Design one half of a pipette's handle, split in the plane through its axis, the fingers and the palm. The mirrored half will follow your joint. Heights are from the foot.

- Barrel, 20 mm, turning inside from 4 to 58.5 mm. A groove at 7.5 mm, 18 mm across and 1.8 mm wide, holds the handle lengthwise. An O-ring at 52 mm stands out to 20.8 mm and should drag.
- Neck, under the barrel: its flange, 18 mm, comes up through the foot and sits from 2.5 to 4 mm.
- Plunger, sliding above the barrel: 18 mm across its foot, which at rest ends at 94.5 mm, and 17.2 mm above. Its keyway, 2.7 mm wide with its floor 7.3 mm off the axis, passes 80.5 mm.
- Brake O-ring, 17.5 × 1.5 mm, at 96 mm; mouth ring, 20.5 mm, from 98.1 mm, with a tab at its lower end, 3 mm wide and 1.5 mm high, that reaches 11.5 mm from the axis on the palm side.
- Collar under the foot: 20 notches, 1.7 mm wide, 0.8 mm deep, 10.1 mm off the axis.
- Thumb button: comes down to 108.5 mm.

The two halves share 100 N pushing tips on, and the thumb's 45 N, held by a finger up to 28 mm in front of the axis. Ethanol, 121 °C steam. 3,000 a year.

Polypropylene bears the steam and ethanol, and a moulded half can carry all its inner seats without further work.

The grip is 24.4 mm wide: the 20 mm barrel, 0.2 mm of air and a 2 mm wall on each side. Ribs do the locating. One, 1.4 mm wide, runs in the barrel's groove. With its twin it offers 52.6 mm², so 100 N gives 1.9 MPa. Another, bored 20.2 mm, squeezes the O-ring. Two long ones guide the plunger, and a 2.5 mm peg keys it.

A hook over the index finger holds against the thumb. At 18 mm from the axis this half is 10 mm wide and 4.2 mm thick, and 22.5 N × 10 mm gives about 8 MPa, low for PP. The hook's root is cored by a 1.6 mm slot to avoid a thick section.

The joint is a 1.2 mm tongue on the inner half of the wall, with dowels, all 0.2 mm oversize to melt in when welded. A 0.7 mm ridge under the foot clicks into the collar.

The model, in build123d:

```python
"""Handle front: the half at -y, with the fingers at -x and z = 0 at the foot.

BARREL_TOP, RIB_Z, SWIVEL_RING_Z, COLLAR_Z, PEG_Z, BLOCK_Z, BRAKE_Z and MOUTH_Z are heights on the whole pipette, where the foot is at HANDLE_Z = 98.5.
"""

import math
from functools import cache
from build123d import *

DRAFT = 0.6
BARREL_TOP = 157
BARREL_D = 20
RIB_Z = 106
SWIVEL_RING_Z = 150.5
COLLAR_Z = 89.5
COLLAR_H = 9
DETENT_R = 10.1
DETENT_W = 1.6
DETENT_H = 0.7
DETENT_FLANK = 55
HANDLE_Z, HANDLE_R, HANDLE_EGG, HANDLE_WALL = COLLAR_Z + COLLAR_H, 12.2, 21, 2
BACK_X, BACK_Z, BACK_R, BACK_ROUND = 19, 50, 220, 14
CREST_X, CREST_Z, CREST_R, CROWN_R = -13, 106.6, 60, 150
HOOK = [  # sections: x and z of the upper face, lean, thickness, half width
    (-1, 105.25, -6, 12, 11.4), (-7, 106.2, -3, 8.2, 11.1), (-13, 106.5, 0, 5.2, 10.6), (-18, 105.8, 15, 4.2, 10), (-22.5, 103.9, 30, 3.8, 9.5),
    (-26.4, 100.9, 45, 3.6, 8.9), (-29.2, 97.5, 57, 3.4, 8.1), (-30.7, 95, 64, 3.2, 7), (-31.2, 93.5, 67, 2.8, 5.5), (-31, 92.4, 68, 1.4, 3.5)]
HANDLE_BORE, GUIDE_RIB_X, GUIDE_RIB_T, PEG_Z, PEG_D, BLOCK_Z = 18.25, 5.5, 1.4, 179, 2.5, 192.3
DOWELS, HOOK_DOWEL, DOWEL_D = [(13.3, 38), (13.3, 64)], (-21.5, 102.3), 1.8
SEAM_H, MELT = 1.2, 0.2  # shear joint: tongues and dowels are this much too wide, and melt in
BRAKE_Z, BRAKE_GROOVE_D, BRAKE_GROOVE_W = 194.5, 20.5, 1.8  # an O-ring that stops the plunger if the thumb slips off
MOUTH_Z, MOUTH_D = 196.6, 20.5
RING_TAB_X, RING_TAB_W, RING_TAB_H = 11.5, 3, 1.5
KEYWAY_Y = 7.3
ON = (Align.CENTER, Align.CENTER, Align.MIN)


def turned(profile):
    """A solid of revolution about z from (diameter, height) corners."""
    with BuildPart() as part:
        with BuildSketch(Plane.XZ):
            Polygon(*[(d / 2, z) for d, z in profile], align=None)
        revolve()
    return part.part


def groove(z, width, floor, outside):
    """The corners of a groove whose middle is at z, upward."""
    return [(outside, z - width / 2), (floor, z - width / 2), (floor, z + width / 2), (outside, z + width / 2)]


def detent(play):
    """A ridge under z = 0, along y on the -y side; with play, its notch."""
    root, height = (DETENT_W + play) / 2, DETENT_H + play
    tip = root - height / math.tan(math.radians(DETENT_FLANK))
    with BuildPart() as ridge:
        with BuildSketch(Plane.XZ.offset(DETENT_R)):
            Polygon((-root, 0.5), (-root, 0), (-tip, -height), (tip, -height), (root, 0), (root, 0.5), align=None)
        extrude(amount=0.9 + 2.5 * play, both=True)
    return ridge.part


def sky(rise=0):
    """What lies above the handle's crowned top."""
    axis = Axis((CREST_X, 0, CREST_Z - CREST_R), (0, 1, 0))
    with BuildPart() as part:
        with BuildSketch(Plane.YZ.offset(CREST_X)):
            with BuildLine():
                crown = CenterArc((0, CREST_Z + rise - CROWN_R), CROWN_R, 84, 12)
                Polyline(crown @ 1, crown @ 1 + (0, 20), crown @ 0 + (0, 20), crown @ 0)
            make_face()
        revolve(axis=axis, revolution_arc=45)
    return part.part.rotate(axis, -5)


@cache
def grip(wall):
    """The egg-shaped grip with its bellied back, a wall's thickness inside the skin."""
    with BuildPart() as part:
        with BuildSketch():
            with BuildLine():
                CenterArc((0, 0), HANDLE_R - wall, 90, 180)
                EllipticalCenterArc((0, 0), HANDLE_EGG - wall, HANDLE_R - wall, start_angle=-90, arc_size=180)
            make_face()
        extrude(amount=CREST_Z + 2)
        with BuildSketch(Plane.XY.offset(BACK_Z)):
            with BuildLine():
                back = CenterArc((BACK_X - BACK_ROUND, 0), BACK_ROUND - wall, -75, 150)
                Polyline(back @ 1, (30, (back @ 1).Y), (30, (back @ 0).Y), back @ 0)
            make_face()
        axis = Axis((BACK_X - BACK_R, 0, BACK_Z), (0, 1, 0))
        add(revolve(axis=axis, revolution_arc=40, mode=Mode.PRIVATE).rotate(axis, -20), mode=Mode.SUBTRACT)
    return part.part


def hook():
    with BuildPart() as part:
        for x, z, lean, thick, half in HOOK:
            with BuildSketch(Plane((x, 0, z), x_dir=(0, 1, 0), z_dir=(math.cos(math.radians(lean)), 0, math.sin(math.radians(lean))))) as section:
                sag = half**2 / CROWN_R / 2 * min(thick / 3, 1)
                with BuildLine():
                    upper = ThreePointArc((-half, -sag), (0, 0), (half, -sag))
                    lower = ThreePointArc((half, sag - thick), (0, -thick), (-half, sag - thick))
                    Line(upper @ 1, lower @ 0)
                    Line(lower @ 1, upper @ 0)
                make_face()
                fillet(section.vertices().group_by(Axis.Y)[0], 0.42 * (thick - 2 * sag))
                fillet(section.vertices().group_by(Axis.Y)[-1], min(0.42 * (thick - 2 * sag), 1.3))
        loft()
    return part.part


def slab(z0, z1, depth=HANDLE_R + 1):
    """What lies between two heights of the handle in front of the parting, with draft."""
    with BuildPart() as part:
        with BuildSketch(Plane.XZ):
            with Locations((0, (z0 + z1) / 2)):
                Rectangle(80, z1 - z0)
        extrude(amount=depth, taper=DRAFT)
    return part.part


def handle_bore():
    """Room for the neck's flange, the barrel, the plunger with its brake ring, and the mouth ring with its tab."""
    journal = groove((RIB_Z + BARREL_TOP) / 2 + 1.5, BARREL_TOP - RIB_Z - 1, BARREL_D + 0.2, HANDLE_BORE)
    mouth = [(HANDLE_BORE, MOUTH_Z), (MOUTH_D + 0.05, MOUTH_Z), (MOUTH_D + 0.05, MOUTH_Z + 11), (0, MOUTH_Z + 11)]
    with BuildPart() as bore:
        add(turned([(0, -1), (HANDLE_BORE, -1), *[(d, z - HANDLE_Z) for d, z in journal + groove(BRAKE_Z, BRAKE_GROOVE_W, BRAKE_GROOVE_D, HANDLE_BORE) + mouth]]))
        with Locations((RING_TAB_X / 2, 0, MOUTH_Z - HANDLE_Z)):
            Box(RING_TAB_X + 0.2, RING_TAB_W + 0.1, RING_TAB_H + 0.1, align=ON)
        with BuildSketch(Plane.XZ):  # cores out the hook's root
            with Locations((CREST_X + 2, CREST_Z - 2.8)):
                SlotOverall(12, 1.6)
        extrude(amount=8, both=True, taper=DRAFT)
    return bore.part


@cache
def handle_half():
    """The front half without its seam. One rib holds the barrel lengthwise, the other bears on its O-ring, and two long ones guide the plunger."""
    rib, ring, guide, block = (z - HANDLE_Z for z in (RIB_Z, SWIVEL_RING_Z, BARREL_TOP + 1, BLOCK_Z))
    with BuildPart() as guides:
        with Locations((-GUIDE_RIB_X, 0, guide), (GUIDE_RIB_X, 0, guide)):
            Box(GUIDE_RIB_T, 3 * HANDLE_R, block, align=ON)
    with BuildPart() as half:
        add(grip(0))
        add(sky(), mode=Mode.SUBTRACT)
        fillet(half.faces().sort_by(Axis.Z)[-1].edges(), 1.3)
        fillet(half.faces().sort_by(Axis.Z)[0].edges(), 1)
        add(hook())
        add(slab(0.01, 120), mode=Mode.INTERSECT)
        for z0, z1 in ((HANDLE_WALL, rib - 0.7), (rib + 0.7, ring - 1.3), (ring + 1.3, block)):
            add((grip(HANDLE_WALL) & slab(z0, z1)) - guides.part, mode=Mode.SUBTRACT)
        add(handle_bore(), mode=Mode.SUBTRACT)
        with BuildSketch(Plane.XZ.offset(KEYWAY_Y + 0.3)):  # the peg keys the plunger
            with Locations((0, PEG_Z - HANDLE_Z)):
                Circle(PEG_D / 2)
        extrude(amount=HANDLE_R - HANDLE_WALL / 2 - KEYWAY_Y - 0.3)
        with BuildSketch(Plane.XZ):
            with Locations(*DOWELS):
                Circle(DOWEL_D + 0.2)
        add(extrude(amount=HANDLE_R, taper=-DRAFT, mode=Mode.PRIVATE) & grip(HANDLE_WALL / 2))
        add(detent(0))
    return half.part


def seam(melt, depth, inner):
    """Tongues along both edges of the grip, and dowels, behind the parting."""
    with BuildPart() as part:
        with BuildSketch(Plane.XZ):
            with Locations((BACK_X - BACK_R, BACK_Z)):
                Circle(BACK_R - HANDLE_WALL / 2 + melt)
                Circle(BACK_R - inner, mode=Mode.SUBTRACT)
            with Locations((inner - HANDLE_R, BACK_Z)):
                Rectangle(inner - HANDLE_WALL / 2 + melt, CREST_Z, align=(Align.MAX, Align.CENTER))
            with Locations((0, HANDLE_WALL + 1)):
                Rectangle(3 * BACK_X, BLOCK_Z - HANDLE_Z - HANDLE_WALL - 2, align=(Align.CENTER, Align.MIN), mode=Mode.INTERSECT)
            with Locations(*DOWELS, HOOK_DOWEL):
                Circle((DOWEL_D + melt) / 2)
        extrude(amount=-depth)
    return part.part


with BuildPart() as front:
    add(handle_half())
    add(seam(MELT, SEAM_H, HANDLE_WALL))

result = front.part
```
